Please design the front half of a rover's chassis top, which also serves as its connector panel. Datum: chassis centre, x across, front at -y, z up; sizes in mm.

Side plates: faces 200 apart, ledges at z 28.5, with gaps at M3 clearance holes at y -11 and -78.5 (z 26) and y -114.7 (z 16.4). The gap at y -11 runs from y -15 past y 0, down to z 22. The top is at z 30, with a nose of radius 30 about y -94.5. The floor's nose, 1.4 thick, ends at z -8. The rear cover meets this one at y = 0.

On top: two deck posts with M5 screws at x ±75, y -65, each pulling 32.5 N or pushed sideways by 25 N, 52 up. Underneath: a circuit board on M3 spacers at (-40, -37), (21, -54), (-61, -20), (48, -20).

Panel row at y -83: M6 lamps at x ±75; a 10 mm round socket at x -57 with M2 screws 17.5 apart; a 15-way D-sub at x 0 with screws 25 apart.

120 a year, dry rooms.

This is a constant section with screws in both ends, so I extrude it in 6063-T6 with three M3 ports built in, then saw, mill and tap it. The wall is 1.4 mm. A flange 4.5 mm deep stiffens the free edge at the middle seam, and a lip reaches 2.6 mm behind the floor's nose so that one cannot see in.

The length is 199.9 mm, so that it drops between plates 200 mm apart.

The port at y -78.5 runs right through the panel row. I mill it away over 170 mm, in a slot 8 mm wide, which makes room for the connectors' flanges and nuts. About 15 mm of port stays at each end, enough for the 10 mm of thread.

All panel, post and spacer holes go straight through the flat top. The thin wall under the posts is the place to test with the sideways push. Tumbling breaks the edges before black anodising.

The part in CadQuery (millimetres):

```python
"""Front cover."""

import math
import cadquery as cq

BODY_W = 200
NOSE_R = 30
NOSE_Y = 94.5
WALL = 1.4
SEAM_GAP = 0.4
SEAM_Z = 7.8  # the nose seam, below the middle
COVER_PLAY = 0.1  # the covers are faced so much shorter than the floor
FLANGE_H = 4.5
LIP_T, LIP_H = 1.4, 3  # the cover's lip behind the nose seam
PORT_DEPTH = 4
PORT_D, PORT_CORE, PORT_SLIT, PORT_TAP, PORT_MOUTH = 5.6, 2.5, 1.25, 10, 3.6  # M3 screw ports
PORTS_Y = (11, 78.5)
NOSE_PORT_ANGLE = 39
RELIEF_L, RELIEF_W = 170, 8  # the outer port is milled away behind the panel parts
CLEAR = {2: 2.2, 2.5: 2.7, 3: 3.4, 4: 4.5, 5: 5.5, 6: 6.2, 8: 8.2, 12: 12.2}
PANEL_Y = 83
LAMP_X = 75
INLET_X, INLET_D, INLET_SCREWS = -57, 10, 17.5
DSUB_PITCH = 25  # D-sub, shell size E
DSUB_CUT = (19, 10.4, 2.5)
MOTOR_BOARD_HOLES = ((-40, -37), (21, -54), (-61, -20), (48, -20))
POST_X, POST_Y = 75, 65
BOTH = (1, -1)

side = -1  # the nose points to side * y
half = (BODY_W - COVER_PLAY) / 2
inner = NOSE_R - WALL


def polar(r, angle):
    return r * math.cos(math.radians(angle)), r * math.sin(math.radians(angle))


def d_shape(w, h, r):
    """The outline of a D-sub shell, with flanks at 10 degrees."""
    lean = h / 2 * math.tan(math.radians(10))
    points = [(-w / 2 - lean, h / 2), (-w / 2 + lean, -h / 2), (w / 2 - lean, -h / 2), (w / 2 + lean, h / 2)]
    return cq.Sketch().polygon([*points, points[0]]).vertices().fillet(r)


def ports():
    """Screw ports of the cover: y, z and the way that their slit opens."""
    y, z = polar(NOSE_R - PORT_DEPTH, NOSE_PORT_ANGLE)
    return [*((flat, NOSE_R - PORT_DEPTH, -90) for flat in PORTS_Y), (NOSE_Y + y, z, 180 + NOSE_PORT_ANGLE)]


def section():
    """The plane of the die's section, with the nose towards local x."""
    return cq.Workplane(cq.Plane(origin=(0, 0, 0), xDir=(0, side, 0), normal=(side, 0, 0)))


def nose_band(r0, r1, z0, z1):
    def at(r, z):
        z = min(z, r)
        return NOSE_Y + math.sqrt(r**2 - z**2), z

    middle = (z0 + z1) / 2
    return (
        section()
        .moveTo(*at(r1, z0))
        .threePointArc(at(r1, middle), at(r1, z1))
        .lineTo(*at(r0, z1))
        .threePointArc(at(r0, middle), at(r0, z0))
        .close()
        .extrude(half, both=True)
    )


def port(y, z, way):
    """A slit screw port, joined to the wall behind it."""
    plane = section().transformed(rotate=(0, 0, way), offset=(y, z, 0)).plane
    r, root = PORT_D / 2, WALL / 2 - PORT_DEPTH
    body = (
        cq.Workplane(plane)
        .moveTo(root, r)
        .lineTo(0, r)
        .threePointArc((r, 0), (0, -r))
        .lineTo(root, -r)
        .close()
        .extrude(half, both=True)
    )
    core = cq.Workplane(plane).circle(PORT_CORE / 2).extrude(half, both=True)
    slit = cq.Workplane(plane).center(r / 2, 0).rect(r, PORT_SLIT).extrude(half, both=True)
    return body.cut(core).cut(slit)


def shell():
    """A length of extrusion with its ports countersunk and tapped at both ends."""
    edge = SEAM_GAP / 2 - SEAM_Z
    lip = inner - SEAM_GAP - LIP_T
    start = SEAM_GAP / 2
    body = (
        section()
        .polyline([
            (start, NOSE_R),
            (NOSE_Y, NOSE_R),
            (NOSE_Y, inner),
            (start + WALL, inner),
            (start + WALL, NOSE_R - FLANGE_H),
            (start, NOSE_R - FLANGE_H),
        ])
        .close()
        .extrude(half, both=True)
        .union(nose_band(inner, NOSE_R, edge, NOSE_R + 1))
        .union(nose_band(lip, inner + WALL / 2, edge, edge + LIP_H))
        .union(nose_band(lip, lip + LIP_T, edge - LIP_H, edge + LIP_H))
    )
    for y, z, way in ports():
        body = body.union(port(y, z, way))

    thread_room = (
        cq.Workplane("XY")
        .polyline([
            (half, 0),
            (half, PORT_MOUTH / 2),
            (half - (PORT_MOUTH / 2 - 1.5), 1.5),
            (half - PORT_TAP, 1.5),
            (half - PORT_TAP, 0),
        ])
        .close()
        .revolve(360, (0, 0, 0), (1, 0, 0))
    )
    for y, z, _ in ports():
        for room in (thread_room, thread_room.mirror("YZ")):
            body = body.cut(room.translate((0, side * y, z)))
    return body


def cover_holes():
    """Round holes of the front cover: x, y, diameter."""
    posts = [(s * POST_X, side * POST_Y, CLEAR[5]) for s in BOTH]
    board = [(x, y, CLEAR[3]) for x, y in MOTOR_BOARD_HOLES]
    row = [(s * DSUB_PITCH / 2, CLEAR[3]) for s in BOTH]
    row += [(INLET_X, INLET_D + 0.4), *((s * LAMP_X, CLEAR[6]) for s in BOTH), *((INLET_X + s * INLET_SCREWS / 2, CLEAR[2]) for s in BOTH)]
    return [*posts, *board, *((x, side * PANEL_Y, d) for x, d in row)]


relief = (
    cq.Workplane("XY", origin=(0, side * PORTS_Y[1], inner))
    .slot2D(RELIEF_L, RELIEF_W)
    .extrude(-2 * PORT_DEPTH)
)

holes = cq.Workplane("XY", origin=(0, 0, inner))
for x, y, d in cover_holes():
    holes = holes.moveTo(x, y).circle(d / 2)
holes = holes.extrude(WALL)

dsub = (
    cq.Workplane("XY", origin=(0, side * PANEL_Y, inner))
    .placeSketch(d_shape(*DSUB_CUT))
    .extrude(WALL)
)

result = shell().cut(relief).cut(holes).cut(dsub)
```
